This lever swings a toy footballer's leg 50° forward about the hip and stops it; 100,000 are needed a year. Places are in mm from the hip axis with the leg forward, x from the robot's middle: a spring-driven finger (x = 5.5 to 7.5) presses down 6 to 9.5 behind the axis at height 0.3, and a rubber stop (x = 3.6 to 9.6) lies 8.8 to 17.2 behind, with its top at -2.5, and pushes back with 75 N when a kick misses. The lever turns in a 10.2 hole from x = 9.8 to 13.2, carries inside it a 6.3 journal that ends at x = 10.3, and drives a 7.24 square socket (x = 13.4 to 18.5, turned 50°) held by a 2.3 tapping screw on the axis; a return spring pulls up with 2 N, 11 behind the axis at x = -3.7, and may float to x = -6.

The lever is a bearing, a stop and a coupling at once, so it is one acetal moulding: it slides in the plastic wall and round the journal without bushes.

A plate 2.1 mm thick reaches 17.5 mm back. Its rear carries a block, 2.8 mm high, whose top takes the finger and whose underside meets the stop over its whole length. A missed kick bends the plate where the block ends, 7 mm from the stop's middle: 75 × 7 = 525 N mm on a section of 2.1 × 10.15 mm, about 15 MPa; the stop's middle lies 2 mm beside the middle of the plate's thickness, which twists it as well.

The hub is 10 mm thick and ends in a 7 mm square with a pilot hole for the screw. The stop's 75 × 13 = 975 N mm twists the square with 14 MPa. From the block a peg about 2.5 mm thick reaches across to x = -8, so the return spring cannot float off it; at the far end of its play, 2 N at 9.3 mm bends the peg with about 12 MPa.

CAD program (FreeCAD, mm):

```python
"""Kick lever. Its square drives the leg; the peg on its dog, the block at the rear, takes the return spring.

Drawn with the hip axis on z: z here is the brief's x, from the robot's middle; x points to the front and y up.
"""

import math
import FreeCAD as App
import Part
from FreeCAD import Vector

RIB_DRAFT = 0.6
PLAY = 0.2  # between mouldings that lie side by side
PILOT = 1.8
KICK = 50
SPRING_PEG_END = -8  # the peg reaches past all the end play of the return spring
JOURNAL_D = 6.3
JOURNAL_END = 10.3
LEVER_X = 7.6
LEVER_T = 2.1
LEVER_DISC_R = 7.5
LEVER_HUB_D = 10
STOP_LONG, DOG_ROOT, DOG_UNDER, DOG_TOP, DOG_X = 17.5, 6, -2.5, 0.3, 3.3  # the finger lies on the dog, and the dog on the rubber stop
LINK_PEG, LINK_PEG_D = (-11, -1.1), 2.4
SQUARES, SQUARE_X = {1: 7, -1: 8.5}, (13.4, 18.5)  # 1 is the right leg's square, on this lever; -1 is the left leg's, not used here
Z = Vector(0, 0, 1)


def rect(a0, a1, b0, b1, radius, z, inset=0.0):
    """A closed wire round a rectangle with round corners at height z, moved inward by inset."""
    centres = [(a1 - radius, b1 - radius), (a0 + radius, b1 - radius), (a0 + radius, b0 + radius), (a1 - radius, b0 + radius)]
    radius -= inset
    rounds = []
    for i, (a, b) in enumerate(centres):
        angles = [math.radians(90 * i + turn) for turn in (0, 45, 90)]
        rounds.append([Vector(a + radius * math.cos(t), b + radius * math.sin(t), z) for t in angles])
    edges = []
    for (start, middle, end), following in zip(rounds, rounds[1:] + rounds[:1]):
        edges.append(Part.Arc(start, middle, end).toShape())
        edges.append(Part.LineSegment(end, following[0]).toShape())
    return Part.Wire(edges)


def slope(height, angle=RIB_DRAFT):
    return abs(height) * math.tan(math.radians(angle))


def round_end(solid, end, edge):
    """Round the edges that lie at height end."""
    return solid.makeFillet(edge, [e for e in solid.Edges if abs(e.CenterOfMass.z - end) < 1e-5])


def pad(corners, start, end, edge=0.0):
    """An extrusion that narrows from start to end. Its end can have a round edge."""
    solid = Part.makeLoft([rect(*corners, start), rect(*corners, end, slope(end - start))], True, True)
    return round_end(solid, end, edge) if edge else solid


def boss(at, d, start, end, edge):
    """A round boss, d across at start, that narrows toward its end."""
    way = Vector(0, 0, math.copysign(1, end - start))
    solid = Part.makeCone(d / 2, d / 2 - slope(end - start), abs(end - start), Vector(at[0], at[1], start), way)
    return round_end(solid, end, edge)


def bore(d, mouth, end, lead=0.25, draft=0):
    """A pin hole on the hip axis with a lead-in at its mouth."""
    way = math.copysign(1, end - mouth)
    profile = [
        (0, mouth - way * 0.05),
        (d / 2 + lead, mouth - way * 0.05),
        (d / 2 + lead, mouth),
        (d / 2, mouth + way * lead),
        (d / 2 - slope(end - mouth, draft), end),
        (0, end),
    ]
    points = [Vector(r, 0, z) for r, z in profile]
    return Part.Face(Part.makePolygon(points + points[:1])).revolve(Vector(0, 0, 0), Z, 360)


# Disc, turned so that its seam lies within the finger
disc = Part.makeCylinder(LEVER_DISC_R, LEVER_T, Vector(0, 0, LEVER_X))
disc.rotate(Vector(0, 0, 0), Z, 180)

# Finger
corners = [(0, DOG_UNDER), (-2, 7.2), (-STOP_LONG, 1.2), (-STOP_LONG, DOG_UNDER)]
points = [Vector(x, y, LEVER_X) for x, y in corners]
finger = Part.Face(Part.makePolygon(points + points[:1])).extrude(Vector(0, 0, LEVER_T))
for y, radius in ((1.2, 1), (DOG_UNDER, 0.5)):
    middle = Vector(-STOP_LONG, y, LEVER_X + LEVER_T / 2)
    finger = finger.makeFillet(radius, [e for e in finger.Edges if e.CenterOfMass.distanceToPoint(middle) < 1e-5])

dog = pad((-STOP_LONG, -DOG_ROOT, DOG_UNDER, DOG_TOP, 0.5), LEVER_X, DOG_X)
peg = boss(LINK_PEG, LINK_PEG_D + 0.15, DOG_X + 0.5, SPRING_PEG_END, edge=0.3)
hub = boss((0, 0), LEVER_HUB_D + 0.05, LEVER_X + 1, SQUARE_X[0], edge=0.3)

half = SQUARES[1] / 2
square = pad((-half, half, -half, half, 0.6), SQUARE_X[0] - 1, SQUARE_X[1], edge=0.3)
square.rotate(Vector(0, 0, 0), Z, KICK)

lever = disc.multiFuse([finger, dog, peg, hub, square]).removeSplitter()
lever = lever.cut(bore(JOURNAL_D + PLAY, LEVER_X, JOURNAL_END + PLAY))
lever = lever.cut(bore(PILOT, SQUARE_X[1], JOURNAL_END, draft=RIB_DRAFT))

result = lever
Part.show(result)
```
